One finger should release the dust bin of a robot vacuum cleaner, and pushing the bin home should lock it. The latch slides up and down in a shaft at the bin's rear, 36.4 mm wide and at least 16.8 mm deep. Heights are from the lid's underside, depths from the shaft's front wall.

The lid has a slot 24.6 mm wide, up to 4.9 mm deep. Above it the robot's fixed catch has its face at 4.9 mm and its lower edge 2.7 mm up; the ceiling is at 6.7 mm. A spring of 10 mm inner diameter stands 9 mm deep, its upper end 26.2 mm down, and pushes up with 2.5 to 4.5 N. Below it is a guide hole of 5.1 mm, from 34.3 to 36.3 mm down. Stops lie 30.8 mm down. The finger enters from behind through a notch 30.8 mm wide. Lifting the robot by its bin puts 26 N on the latch. Dusty; 50,000 a year.

The latch needs a catch, a place for the finger and a guide, and one ABS moulding gives all three.

Its body is a box 36 mm wide, 26.3 mm high and 16 mm deep, open to the rear. The finger reaches in and presses the floor down. Walls of about 2.2 mm keep it light and limit sink marks. The solid tongue, 4.5 mm thick, and the floor over the spring's step, about 4 mm, can still sink a little; neither needs a fine face.

A tongue 24 mm wide rises 6.2 mm above the lid's underside and overlaps the catch by 3.5 mm. The travel to the stops is 4.5 mm, so it clears by 1 mm. Its front slopes at about 45 degrees, and the catch pushes it down as the bin goes in; its rear face is upright and holds. At 26 N the 24 x 4.5 mm root sees 26 × 4.4/(24 × 4.5²/6) = 1.4 MPa.

Below, a 9.6 mm step centres the spring, and a 4.6 mm stem runs in the guide hole. A screw and washer in its end keep the latch from lifting out.

CAD program (build123d, mm):

```python
"""Bin latch, drawn in its place in the robot: the lid's underside is z = 66.3, the shaft's front wall y = 130.5, and +y points to the rear."""

from math import copysign, radians, tan
from build123d import *

DRAFT = 0.6
SLOPE = tan(radians(DRAFT))
PILOT = 0.87
PILOT_DEEP = 6
BIN_RIM = 66.3
BIN_TOP = 68.5
LATCH_HALF = 18
LATCH_Y = (130.6, 146.6)
LATCH_Z = 40
SPRING_Y = 139.5
LATCH_STOP = 30
LATCH_STEM_R = 2.3
LATCH_SEAT_R = 4.8


def poly(*corners):
    """A closed outline; a third number rounds that corner."""
    face = Face(Wire.make_polygon([c[:2] for c in corners]))
    for x, y, r in (c for c in corners if len(c) > 2):
        face = face.fillet_2d(r, [face.vertices().sort_by_distance((x, y, 0))[0]])
    return face if face.normal_at().Z > 0 else -face


def rect(x0, x1, y0, y1, r=0):
    return poly(*[(x, y, r) if r else (x, y) for x, y in ((x0, y0), (x1, y0), (x1, y1), (x0, y1))])


def prism(outline, z0, z1, draft=DRAFT, on=Plane.XY):
    """The outline at z0, drawn to z1; it narrows on the way by the draft."""
    solid = Solid.extrude(outline.face().moved(Pos(0, 0, z0)), (0, 0, z1 - z0))
    if draft:
        sides = [f for f in solid.faces() if f.bounding_box().size.Z > abs(z1 - z0) / 2]
        solid = solid.draft(sides, Plane((0, 0, z0), z_dir=(0, 0, copysign(1, z1 - z0))), draft)
    return solid.moved(on if isinstance(on, Location) else on.location)


def cone(at, r, z0, z1, draft=DRAFT, on=Plane.XY):
    high, base = abs(z1 - z0), Plane((*at, z0), x_dir=(1, 0, 0), z_dir=(0, 0, copysign(1, z1 - z0)))
    solid = Solid.make_cone(r, r - high * tan(radians(draft)), high, base) if draft else Solid.make_cylinder(r, high, base)
    return solid.moved(on if isinstance(on, Location) else on.location)


def spun(*profile, at=(0, 0)):
    """A profile of (r, z) turned about an upright axis; the seam lies to the rear."""
    return Solid.revolve(Plane.YZ * poly(*profile), 360, Axis.Z).moved(Pos(*at))


def pad(outlines, z0, z1, draft=DRAFT, on=Plane.XY, mode=Mode.ADD):
    add([prism(o, z0, z1, draft, on) for o in (outlines if isinstance(outlines, list) else [outlines])], mode=mode)


def pocket(outlines, z0, z1, draft=DRAFT, on=Plane.XY):
    pad(outlines, z0, z1, draft, on, Mode.SUBTRACT)


def posts(places, r, z0, z1, draft=DRAFT, on=Plane.XY, mode=Mode.ADD):
    add([cone(at, r, z0, z1, draft, on) for at in places], mode=mode)


def pilots(places, z, way=-1, deep=PILOT_DEEP, r=PILOT, on=Plane.XY):
    """Cored holes for thread-forming screws, with a lead-in."""
    hole = spun((0, 0), (r + 0.3, 0), (r, way * 0.3), (r - deep * SLOPE, way * deep), (0, way * deep))
    add([(on if isinstance(on, Location) else on.location) * Pos(*at, z) * hole for at in places], mode=Mode.SUBTRACT)


def inside_corners(solid, least=50):
    """The edges along which two faces meet in a hollow corner, turning by so many degrees or more."""
    normals, corners = {}, ShapeList()
    for face in solid.faces():
        for edge in face.edges():
            normal = face.normal_at(edge @ 0.5)
            other = normals.setdefault(edge, normal)
            if normal.get_angle(other) > least and normal.cross(other).dot(edge % 0.5) < 0:
                corners.append(edge)
    return corners


ALONG_Y = Plane.XZ  # outlines in (x, z); its height is -y
ALONG_X = Plane.YZ  # outlines in (y, z); its height is x

front, rear = LATCH_Y
with BuildPart() as p:
    pad(rect(-LATCH_HALF, LATCH_HALF, LATCH_Z, BIN_RIM, 2), -front, -rear, on=ALONG_Y)
    pocket(rect(-LATCH_HALF + 2.2, LATCH_HALF - 2.2, LATCH_Z + 2.4, BIN_RIM - 2.2, 2), -rear, -front - 2.2, 1, ALONG_Y)
    fillet(inside_corners(p.part), 1.1)
    tongue = poly((front, BIN_RIM - 1), (front + 4.5, BIN_RIM - 1), (front + 4.5, 72.5), (front + 3.7, 72.5), (front, BIN_TOP + 0.2))
    pad(tongue, -12, 12, 0, ALONG_X)
    posts([(0, SPRING_Y)], LATCH_SEAT_R, LATCH_Z + 0.5, LATCH_Z - 1.5, 0)
    posts([(0, SPRING_Y)], LATCH_STEM_R, LATCH_Z, LATCH_STOP, 0)  # a screw and washer on its end keep the latch in
    pilots([(0, SPRING_Y)], LATCH_STOP, 1, 8)

result = p.part
```
